The removable rear cover of a robot's elbow leaves a gap along each of its two sides. Coarse dust must not get in there, nor any solid object of 1 mm or more (IP40), and the cover must still lift off by hand.

- Datum: the elbow's axis. The housing's side of each gap is flat and square to it.
- The cover's side lips run from radius 50 to at least 59 and begin at a plane 18 mm behind the axis.
- The gap is 1 mm at that plane and widens to about 1.5 mm at the rearmost point, because the cover's side leans by 0.7°.
- The cover slides in straight from the rear.
- No load and no movement in use.
- One for each gap: 500 a year.

The gap isn't even, so the seal must give. I choose soft foam, 2 mm thick: it is squeezed by half where the gap is 1 mm, and still by a quarter where it is 1.5 mm. Solid rubber of that thickness would push the cover's sides in and make it hard to fit.

The strip is a flat arc from radius 52 to 57, so it stays at least 2 mm inside both edges of the lip and doesn't show. It sweeps about 68° either way from the rear, and its rounded ends stop at the cover's joint plane. Being flat and symmetrical, one shape fits both sides. It is laser-cut from sheet, which needs no tool, and bonded to the cover so that it comes away with it.

The model, in FreeCAD:

```python
"""Elbow cover seal."""

import math
import FreeCAD as App
import Part
from FreeCAD import Vector

HATCH_X = 18
HATCH_SEAL = (52, 57, 2)


def polar(radius, angle, centre=(0, 0)):
    return centre[0] + radius * math.cos(math.radians(angle)), centre[1] + radius * math.sin(math.radians(angle))


def tangents(circles):
    """An outline runs anticlockwise round circles (u, v, radius; negative for a hollow curve): each arc's start, middle and end."""
    normals = [math.degrees(math.atan2(b[1] - a[1], b[0] - a[0]) - math.acos((a[2] - b[2]) / math.dist(a[:2], b[:2]))) for a, b in zip(circles, circles[1:] + circles[:1])]
    arcs = []
    for (u, v, r), start, end in zip(circles, normals[-1:] + normals, normals):
        sweep = (end - start) % 360 - 360 * (r < 0)
        arcs.append([polar(r, start + sweep * part, (u, v)) for part in (0, 0.5, 1)])
    return arcs


def outline(circles):
    """The face inside an outline."""
    arcs = [[Vector(u, v, 0) for u, v in arc] for arc in tangents(circles)]
    edges = []
    for arc, following in zip(arcs, arcs[1:] + arcs[:1]):
        edges.append(Part.Arc(*arc).toShape())
        edges.append(Part.LineSegment(arc[2], following[0]).toShape())
    return Part.Face(Part.Wire(edges))


def hatch_seal():
    inner, outer, thick = HATCH_SEAL
    middle, half = (inner + outer) / 2 + 0.1, (outer - inner) / 2
    end = math.degrees(math.acos((HATCH_X + half) / middle))
    circles = [(*polar(middle, -end), half), (0, 0, outer), (*polar(middle, end), half), (0, 0, -inner)]
    return outline(circles).extrude(Vector(0, 0, thick))


result = hatch_seal()
Part.show(result)
```
